Beside the right front suspension pivot of a small transport robot (right as seen from the front), the frame needs a brace between base plate, front cross wall and top plate. The datum is on the floor, on the centre line, at the wall's rear face.

The base plate's top is at 30 mm height and the top plate's underside at 216 mm. The top plate is to be held here by two M6 screws, 264 mm outboard, 16 and 60 mm behind the wall. The pivot's bearing blocks are screwed to the base plate 91 mm behind the wall; they reach 234 mm outboard and pull the plate upward with up to 2.3 kN. A lift beam moves between 88 and 175 mm height, 12 to 52 mm behind the wall, and reaches 235 mm outboard. A wheel guard begins 174 mm behind the wall, and the body's side is 286 mm outboard. We make 25 a year.

The pivot tries to lift the base plate 91 mm away from the wall, so the plate needs a deep rib running back past that point. I make rib and top-plate seat from one piece of 6.35 mm S235, laser-cut with a single bend, and weld it to plate and wall.

The rib stands 240 mm outboard, 6 mm clear of the bearing blocks and 5 mm clear of the lift beam. Its full-height part is 76 mm long and ends in a flange turned outward, with the two M6 threads, which are tapped after welding. From there a tail runs on to 164 mm behind the wall, 10 mm short of the wheel guard. It slopes from 190 mm height down to 62 mm, because the bending grows towards the wall. At the wall 2,300 N × 91 mm gives only about 6 MPa, so the depth is there for stiffness.

The tail starts 12 mm below the bend, so the brake folds the flange without touching it. A 40 mm tenon locates the rib in the base plate.

CAD program (FreeCAD, mm):

```python
"""Right pivot web. The origin lies on the floor under the rib's inboard face, 240 outboard of the centre line and 38 behind the wall; x points outboard, y to the rear."""

import math

import FreeCAD as App
import Part
from FreeCAD import Vector

T_WALL = 6.35
T_PLATE = 7.94
RIM_Z = 224
BULKHEAD_Y = 262
BASE_Z = 30
TOP_Z = RIM_Z - T_PLATE
TENON_W = 40
WEB_X, WEB_L, WEB_FLANGE, WEB_SCREW_X, WEB_SCREW_PITCH, WALL_R = 240, 76, 39, 264, 44, 8
WEB_Y = BULKHEAD_Y - T_WALL - WEB_L / 2
WEB_TAIL = (92, 62, 190)  # distance of the tail's end from the wheels' axle, from which BULKHEAD_Y counts too; its top there and at the full-height part


def outline(points):
    """A face through the points."""
    return Part.Face(Part.makePolygon(points + points[:1]))


def strip(width, bottom, top, y, t, r):
    """The section of bent sheet: a wall with a flange at its top, r is the inside radius."""
    cx, cz = t + r, top - t - r

    def bend(radius):
        d = radius * math.sqrt(0.5)
        return Part.Arc(Vector(cx - radius, y, cz), Vector(cx - d, y, cz + d), Vector(cx, y, cz + radius)).toShape()

    edges = [
        Part.makeLine(Vector(0, y, bottom), Vector(0, y, cz)),
        bend(r + t),
        Part.makeLine(Vector(cx, y, top), Vector(width, y, top)),
        Part.makeLine(Vector(width, y, top), Vector(width, y, top - t)),
        Part.makeLine(Vector(width, y, top - t), Vector(cx, y, top - t)),
        bend(r),
        Part.makeLine(Vector(t, y, cz), Vector(t, y, bottom)),
        Part.makeLine(Vector(t, y, bottom), Vector(0, y, bottom)),
    ]
    return Part.Face(Part.Wire(edges))


def tenons(points, x, y):
    """Tenons that stand in the base plate."""
    return [Part.makeBox(x, y, T_WALL, Vector(px - x / 2, py - y / 2, BASE_Z - T_WALL)) for px, py in points]


tail = 1

to_y, low, high = WEB_TAIL
section = strip(WEB_FLANGE, BASE_Z, TOP_Z, -WEB_L / 2, T_WALL, WALL_R)
plate = section.extrude(Vector(0, WEB_L, 0))
parts = tenons([(T_WALL / 2, 0)], T_WALL, TENON_W)
if tail:
    root, end = tail * WEB_L / 2, tail * (WEB_Y - to_y)
    face = outline([Vector(0, root, BASE_Z), Vector(0, end, BASE_Z), Vector(0, end, low), Vector(0, root, high)])
    parts.append(face.extrude(Vector(T_WALL, 0, 0)))
plate = plate.multiFuse(parts).removeSplitter()
for y in (-WEB_SCREW_PITCH / 2, WEB_SCREW_PITCH / 2):
    plate = plate.cut(Part.makeCylinder(6 / 2, 3 * T_WALL, Vector(WEB_SCREW_X - WEB_X, y, TOP_Z - 2 * T_WALL)))

result = plate
Part.show(result)
```
